Two identical pieces, back to back, make the piston of an air cylinder. z = 0 is the plane where they meet; the outer face is at z = 10. Sizes in mm.
- Rod stub: 11.97, through the middle, sealed by a 12 x 1.5 O-ring at the outer face.
- Barrel: 40 bore. The metal must not touch it.
- Shared between the halves: a guide ring 6 wide and 1.5 thick, and a magnet 33 x 25 x 5.
- Each half carries one U-cup, 40 x 32 x 3.25, lips outward.
- An 18 diameter sleeve or nut clamps the outer face with 7.5 kN.
- Pressure 10 bar, thrust 1,257 N, speed up to 1 m/s.
- Switches outside the barrel sense the magnet.
- 24,000 a year.

Low moving mass and a magnet that must be sensed call for aluminium; 6061-T6 turns well. Bore, guide seat and seal groove are cut in one chucking, so they run true to each other. The magnet's groove is turned in the inner face.

The guide seat is 36.9 mm across and 3.1 mm long. With its 1.5 mm ring it measures 39.9 mm, which leaves 0.05 mm a side. The land is 39.2 mm, 0.4 mm clear of the barrel, so the ring carries first.

The magnet's groove is 2.6 mm deep, inside the guide seat, and closes when the halves meet. The U-cup's groove is 32 mm in diameter and 3.5 mm wide.

A recess of 14.4 x 2 mm holds the O-ring. Without it, air could creep along the stub, come out between the halves and pass the other seal from behind. The clamp bears on about 78 mm²: 7.5 kN gives 96 MPa, and the thrust adds at most 16 MPa.

CAD program (FreeCAD, mm):

```python
"""Piston half."""

import FreeCAD as App
import Part
from FreeCAD import Vector

BREAK = 0.3
SMALL_BREAK = 0.2
HALF_L = 10
PISTON_D, PISTON_BORE, PISTON_RIM_D = 39.2, 12, 37.6
MAGNET_SEAT_D, MAGNET_HUB_D, MAGNET_SEAT_L = 33.4, 24.7, 2.6  # a groove in each half's inner face
WEAR_SEAT_D, WEAR_SEAT_L = 36.9, 3.1  # backs the ring's whole width and leaves it 0.1 of play in the bore
CUP_GROOVE_D, CUP_GROOVE_W, CUP_GROOVE_Z = 32, 3.5, 4.6  # for a 40 x 32 x 3.25 U-cup
STUB_GROOVE_D, STUB_GROOVE_L = 14.4, 2


def section(*points):
    """Half section of a round piece, from (diameter, z) corners."""
    corners = [Vector(d / 2, 0, z) for d, z in points]
    return Part.Face(Part.makePolygon(corners + corners[:1]))


def groove(d0, d1, z, width):
    """Half section of a groove between two diameters."""
    return section((d0, z), (d1, z), (d1, z + width), (d0, z + width))


def rims(part, d, z):
    """The circular edges of that diameter at that height."""
    return [e for e in part.Edges if isinstance(e.Curve, Part.Circle) and abs(2 * e.Curve.Radius - d) < 0.01 and abs(e.Curve.Center.z - z) < 0.01]


def revolve(face):
    """Full turn of a half section about the Z axis."""
    return face.revolve(Vector(0, 0, 0), Vector(0, 0, 1), 360)


cup_end = CUP_GROOVE_Z + CUP_GROOVE_W
# Seat for the wear ring, land, U-cup groove and rim
half = revolve(section((PISTON_BORE, 0), (WEAR_SEAT_D, 0), (WEAR_SEAT_D, WEAR_SEAT_L), (PISTON_D, WEAR_SEAT_L), (PISTON_D, CUP_GROOVE_Z), (CUP_GROOVE_D, CUP_GROOVE_Z),
                       (CUP_GROOVE_D, cup_end), (PISTON_RIM_D, cup_end), (PISTON_RIM_D, HALF_L), (PISTON_BORE, HALF_L)))
half = half.cut(Part.makeCylinder(STUB_GROOVE_D / 2, STUB_GROOVE_L, Vector(0, 0, HALF_L - STUB_GROOVE_L)))
# The magnet lies inside the wear ring's seat
half = half.cut(revolve(groove(MAGNET_HUB_D, MAGNET_SEAT_D, 0, MAGNET_SEAT_L))).removeSplitter()
half = half.makeChamfer(1, rims(half, PISTON_RIM_D, HALF_L))
half = half.makeChamfer(SMALL_BREAK, rims(half, WEAR_SEAT_D, 0))
half = half.makeChamfer(BREAK, rims(half, MAGNET_HUB_D, 0) + rims(half, PISTON_BORE, 0) + rims(half, STUB_GROOVE_D, HALF_L))

result = half
Part.show(result)
```
